This bracket holds the gearmotor of a display robot's right shoulder and covers the inner side of its linkage. Datum: the shoulder's axis and the motor's mounting face. A bearing block's front face stands 32 mm ahead of the axis, 34 to 70 mm outward, with M6 threads 20 mm above and below the axis at 43 and 61 mm outward.

The crank's axis is 80 mm behind. Its shaft needs a flanged bearing, 10 × 22 × 6, and the motor's M5 threads lie 20 mm behind and 45 mm ahead of it, 22 mm up and down. The crank, 10 mm thick, turns 2 mm off the bracket and takes 780 N. A switch sits 35 mm above the crank's axis on M3 screws 14 mm apart. A guard is screwed on from below, 33 mm under the shoulder's axis, with M3 screws 10 and 70 mm behind it and 3 mm outward; its upper rear wall leans forward by 30°, from 102 mm behind that axis at 31 mm up to 88 mm at 55 mm up. The torso plate is 59 mm above; behind the axis, gaps stay within 4 mm. The switch's lead passes through. Six a year, outdoors.

One S355 plate, cut by laser and bent once, gives a web for the motor and a front flange that lies on the bearing block. The linkage runs in the 28 mm between web and block.

Thickness is 6 mm for three reasons:
- M3 threads for the guard fit into the lower edge, with 1.5 mm left on each side.
- The M5 heads sink into 3 mm deep counterbores, clear of the crank.
- At the flange's first row of screws, 780 N × 30 mm = 23 N m on 68 × 6 mm gives 57 MPa.

The bearing's seat is reamed, and it alone locates the motor's shaft. The motor's holes are 5.8 mm, so the gearbox floats until its screws are tight and can't force the shaft sideways.

Behind the axis the web reaches 55 mm up, which leaves the allowed 4 mm under the torso plate; its front corner ends 7 mm lower. Its upper rear edge slants to meet the guard. A 10 mm hole takes a bush for the lead.

The model, in FreeCAD:

```python
"""Right motor bracket. In the drive's frame: x rearward, y down, z outward. It reaches up to the torso plate, and shuts the linkage in on the inner side."""

import math
import FreeCAD as App
import Part
from FreeCAD import Vector

X, Y, Z = Vector(1, 0, 0), Vector(0, 1, 0), Vector(0, 0, 1)
SIDES = (-1, 1)
PITCH = {2.5: 0.45, 3: 0.5, 4: 0.7, 5: 0.8, 6: 1, 8: 1.25, 10: 1.5, 14: 2}
CLEAR = {2.5: 2.9, 3: 3.4, 4: 4.5, 5: 5.5, 6: 6.6, 8: 9, 10: 11}
FLOAT = {4: (4.8, 8.5, 2.5), 5: (5.8, 11, 3)}  # a coarse clearance hole, and the flat counterbore for a button head: across, deep
BEARING = {6001: (12, 28, 8), 6002: (15, 32, 9), 6003: (17, 35, 10), 6004: (20, 42, 12), "F698": (8, 19, 6), "F6900": (10, 22, 6)}
REAMED_FIT = 0.01  # a bearing's seat in a steel plate is so much smaller than the bearing; an undersize reamer makes it (K7)
BEND_R = {5: 8, 6: 9, 8: 14}  # inner radii for thick plate; thinner sheet is bent at its own thickness
TORSO_Z = 1335
SHOULDER_MOTOR = {"width": 58, "holes_x": (20, -45), "holes_y": 22, "screw": 5}
SHOULDER = {"centres": 80, "plate": 6, "bearing": "F6900"}
LOBE_L = 26
LOBE_TIP = 4
SWITCH, SWITCH_HOLES, SWITCH_GAP = (24, 8, 8), 14, 1
SHOULDER_Z = 1276
BLOCK_W = 64
BLOCK_T = 36
BLOCK_TOP = TORSO_Z - SHOULDER_Z
BRACKET_SCREWS = (18, 40)
MOTOR_FACE, BRACKET_END = -52, BLOCK_T / 2
GUARD_T = 1.5
GUARD_ROOM = 33
GUARD_SLANT = 30
GUARD_TOP = BLOCK_TOP - 4
GUARD_SCREWS = (10, 70)
BRACKET_FRONT_TOP, BRACKET_WIRE_AT = 48, (56, -40)
WIRE_BUSH_HOLE = 10


def folded(front, rear, height, t, r):
    """The section of a bent sheet, in the XZ plane."""
    outer = r + t
    s = math.sqrt(0.5)
    a, b = Vector(rear, 0, 0), Vector(front + outer, 0, 0)
    c, d = Vector(front, 0, outer), Vector(front, 0, height)
    e, f = Vector(front + t, 0, height), Vector(front + t, 0, outer)
    g, h = Vector(front + outer, 0, t), Vector(rear, 0, t)
    centre = Vector(front + outer, 0, outer)
    edges = [
        Part.LineSegment(a, b).toShape(),
        Part.Arc(b, centre + Vector(-s, 0, -s) * outer, c).toShape(),
        Part.LineSegment(c, d).toShape(),
        Part.LineSegment(d, e).toShape(),
        Part.LineSegment(e, f).toShape(),
        Part.Arc(f, centre + Vector(-s, 0, -s) * r, g).toShape(),
        Part.LineSegment(g, h).toShape(),
        Part.LineSegment(h, a).toShape(),
    ]
    return Part.Face(Part.Wire(edges))


def outline(points):
    corners = [Vector(x, y, 0) for x, y in points]
    return Part.Face(Part.makePolygon(corners + corners[:1]))


def holes(shape, spots, d, depth, normal=Z):
    """Holes that go in against the normal of the face they start from."""
    for p in spots:
        shape = shape.cut(Part.makeCylinder(d / 2, depth, p, normal * -1))
    return shape


def core(m):
    return round((m - PITCH[m]) * 10 + 0.1) / 10


def blind_threads(shape, spots, m, depth, normal):
    shape = holes(shape, spots, m, depth, normal)
    return holes(shape, spots, core(m), depth + 2.5 * PITCH[m], normal)


def motor_holes(shape):
    """The holes that a plate needs for its gearmotor, its crank's bearing and its home switch."""
    centres, plate = SHOULDER["centres"], SHOULDER["plate"]
    crank_seat = BEARING[SHOULDER["bearing"]][1] - REAMED_FIT
    shape = holes(shape, [Vector(centres, 0, plate)], crank_seat, plate)
    # the bearing alone locates the gearmotor, which floats on its screws until they are tight
    motor_screws = [Vector(centres + x, k * SHOULDER_MOTOR["holes_y"], plate) for x in SHOULDER_MOTOR["holes_x"] for k in SIDES]
    hole, bore, deep = FLOAT[SHOULDER_MOTOR["screw"]]
    shape = holes(shape, motor_screws, hole, plate)
    shape = holes(shape, motor_screws, bore, deep)
    switch_offset = LOBE_L + LOBE_TIP + SWITCH_GAP + SWITCH[1] / 2
    switch_screws = [Vector(centres + k * SWITCH_HOLES / 2, -switch_offset, plate) for k in SIDES]
    return holes(shape, switch_screws, 3, plate)


def guard_slant(room, height):
    """How far back a guard's slanted wall stands at a height over the crank's axis."""
    return SHOULDER["centres"] + (room - height * math.sin(math.radians(GUARD_SLANT))) / math.cos(math.radians(GUARD_SLANT))


t, ledge, reach = SHOULDER["plate"], SHOULDER_MOTOR["width"] / 2 + 2, BRACKET_END - MOTOR_FACE
front, rear, room = -BLOCK_W / 2 - t, SHOULDER["centres"] + GUARD_ROOM, GUARD_ROOM + GUARD_T
step = front + 2 * t + BEND_R[t]
side_view = [(front, GUARD_ROOM), (front, -BRACKET_FRONT_TOP), (step, -BRACKET_FRONT_TOP), (step + GUARD_TOP - BRACKET_FRONT_TOP, -GUARD_TOP),
             (guard_slant(room, GUARD_TOP), -GUARD_TOP), (guard_slant(room, ledge), -ledge), (rear, -ledge), (rear, GUARD_ROOM)]

section = folded(front, rear, reach, t, BEND_R[t])
section.translate(Y * -GUARD_TOP)
bracket = section.extrude(Y * (2 * GUARD_TOP))
bracket = bracket.common(outline(side_view).extrude(Z * reach)).removeSplitter()
bracket = motor_holes(bracket)

bracket_screws = [Vector(front, j * BRACKET_SCREWS[1] / 2, i * BRACKET_SCREWS[0] / 2 - MOTOR_FACE) for i in SIDES for j in SIDES]
bracket = holes(bracket, bracket_screws, CLEAR[6], t, X * -1)
bracket = holes(bracket, [Vector(*BRACKET_WIRE_AT, t)], WIRE_BUSH_HOLE, t)

# In the lower edge of a motor bracket.
guard_screws = [Vector(x, GUARD_ROOM, t / 2) for x in GUARD_SCREWS]
bracket = blind_threads(bracket, guard_screws, 3, 6, Y)

result = bracket
Part.show(result)
```
